This is the outer side skin of a machine's welded steel base; each machine has a left and a right, 120 a year. Heights are from the floor, y from mid-depth, rear positive.

- Base frame: 115 to 700 high. Corner posts at y ±407 to ±457, top rail at 650 to 700.
- Front and rear skins wrap round the corners to y ±439.
- A service cover, 780 × 244, centred at y 0, height 514, lies on the outside. It hooks over the lower edge of its opening and locks behind the upper edge, lapping 16 all round.
- At the foot, a ventilation panel stands 45 mm further in. Its slots lie within y ±265, heights 196 to 290, and its top flange meets the skin at 324.
- The hood above starts at 703. Its side has a notch, y −330 to 150, open at the foot so that it can drop over a finished conveyor. Close that notch up to 735.

Indoors.

The skin closes the frame and carries no machine load, so 1.5 mm DC01 is enough once it is welded to posts and top rail. At 120 a year it is laser-cut flat. The neighbouring skins already wrap the corners, so it needs no folds.

The main field is 877 mm wide, which leaves 0.5 mm to each wrapped edge. The cover's opening is 748 × 212 mm, its outline less a 16 mm lap all round.

A notch 780 mm wide, up to 318 mm, uncovers the ventilation slots. It matches the cover's width, and its top edge stays 6 mm below the top of the ventilation panel's flange, so no gap shows.

A tongue from y −329 to 149 rises to 735 mm. It fills the foot of the hood's notch with 1 mm to spare at each side. Because the tongue belongs to the base, the hood can be lowered over the conveyor. The same blank fits left and right.

The model, in build123d:

```python
"""Base side."""

from functools import cache
from types import SimpleNamespace as Sizes
from build123d import *

RIGHT = (1, 0, 0)
LEFT = (-1, 0, 0)
REAR = (0, 1, 0)
FRONT = (0, -1, 0)
UP = (0, 0, 1)
CUT = Mode.SUBTRACT


def row(count, pitch, about=0):
    return [about + (k - (count - 1) / 2) * pitch for k in range(count)]


def shifted(points, *centres):
    return [(c[0] + u, c[1] + v) for c in centres for u, v in points]


UNDERSIDE = 115
SEAM = 700
DEPTH = 918
SKIN = 1.5
WRAP = 20
TUNNEL = Sizes(y=(-330, 150), z=(735, 947))
RECESS = Sizes(wide=780, top=318, deep=45)
SIDE_HATCH = Sizes(wide=780, high=244, at=(0, 514))
REAR_PANEL, REAR_HATCH = Sizes(wide=960, high=900, at=(0, 1275)), Sizes(wide=780, high=440, at=(90, 411))
PANEL_LAP = 16
CLINCH_HOLE = 5.4


def at(point=(0, 0, 0), z=UP, x=None):
    """A place with its z, and its x, pointing those ways."""
    return Location(Plane(point, x_dir=x or (REAR if abs(z[0]) > 0.9 else RIGHT), z_dir=z))


def on(way, level, points=((0, 0),)):
    """Places on a face that looks that way; the points are its other two coordinates."""
    k = [abs(v) for v in way].index(1)
    return [at((*p[:k], level, *p[k:]), way) for p in points]


def span(size):
    return sorted(size) if isinstance(size, (tuple, list)) else (-size / 2, size / 2)


def block(x, y, z, mode=Mode.ADD):
    """A box from spans, or from sizes about the origin."""
    spans = [span(s) for s in (x, y, z)]
    with Locations(tuple(s[0] for s in spans)):
        Box(*(s[1] - s[0] for s in spans), align=Align.MIN, mode=mode)


def rod(d, z, places=(Location(),), mode=Mode.ADD):
    low, high = span(z)
    with Locations(*[p * Pos(0, 0, (low + high) / 2) for p in places]):
        Cylinder(d / 2, high - low, mode=mode)


def pad(wide, high, r, z, points=((0, 0),), mode=Mode.ADD, plane=Plane.XY):
    """Rectangles with corners of radius r, slots if r is half the width, extruded over the span z."""
    low, top = span(z)
    with BuildSketch(plane.offset(low)) as outline:
        with Locations(*points):
            if 2 * r >= min(wide, high):
                SlotOverall(max(wide, high), min(wide, high), rotation=90 * (high > wide))
            elif r:
                RectangleRounded(wide, high, r)
            else:
                Rectangle(wide, high)
    extrude(outline.sketch, top - low, dir=plane.z_dir, mode=mode)


def drill(places, d, depth):
    rod(d, (-depth, 0), places, CUT)


def sheet(x, y, t, left=0, right=0, bottom=0, top=0, angle=90):
    """Sheet with its face on z = 0 and flanges of those heights folded to -z, inside radius t; x and y are outside sizes."""
    (x0, x1), (y0, y1), r = span(x), span(y), 2 * t
    x0, x1, y0, y1 = x0 + r * bool(left), x1 - r * bool(right), y0 + r * bool(bottom), y1 - r * bool(top)
    block((x0, x1), (y0, y1), (-t, 0))
    for high, corner, out, long in ((left, (x0, y0), LEFT, y1 - y0), (right, (x1, y1), RIGHT, y1 - y0), (bottom, (x1, y0), FRONT, x1 - x0), (top, (x0, y1), REAR, x1 - x0)):
        if high:
            along = Vector(out).cross(Vector(UP))
            with BuildSketch(Plane(corner, x_dir=out, z_dir=along)) as section:
                with BuildLine():
                    outer, inner = CenterArc((0, -r), r, 90, -angle), CenterArc((0, -r), t, 90, -angle)
                    leg = Vector(high - r, 0).rotate(Axis.Z, -angle)
                    Polyline(outer @ 1, outer @ 1 + leg, inner @ 1 + leg, inner @ 1)
                    Line(outer @ 0, inner @ 0)
                make_face()
            extrude(section.sketch, long, dir=along)


def opening(panel):
    pad(panel.wide - 2 * PANEL_LAP, panel.high - 2 * PANEL_LAP, 1, (-SKIN, 0), [panel.at], CUT)
    if panel in (REAR_PANEL, REAR_HATCH):
        drill(on(UP, 0, shifted(panel_screws(panel), panel.at)), CLINCH_HOLE, SKIN)


def panel_screws(panel):
    return [(x, z) for x in row(2, panel.wide - PANEL_LAP) for z in row(3, panel.high / 2 - 30)]


@cache
def make_base_side():
    """A tongue closes the foot of the hood's notch, so that the hood drops over the finished conveyor. Drawn flat: x runs to the rear from mid-depth, y up from the floor."""
    with BuildPart() as piece:
        sheet(DEPTH - 2 * WRAP - 1, (UNDERSIDE, SEAM), SKIN)
        sheet((TUNNEL.y[0] + 1, TUNNEL.y[1] - 1), (SEAM, TUNNEL.z[0]), SKIN)
        pad(RECESS.wide, 2 * (RECESS.top - UNDERSIDE), 6, (-SKIN, 0), [(0, UNDERSIDE)], CUT)
        opening(SIDE_HATCH)
    return piece.part


result = make_base_side()
```
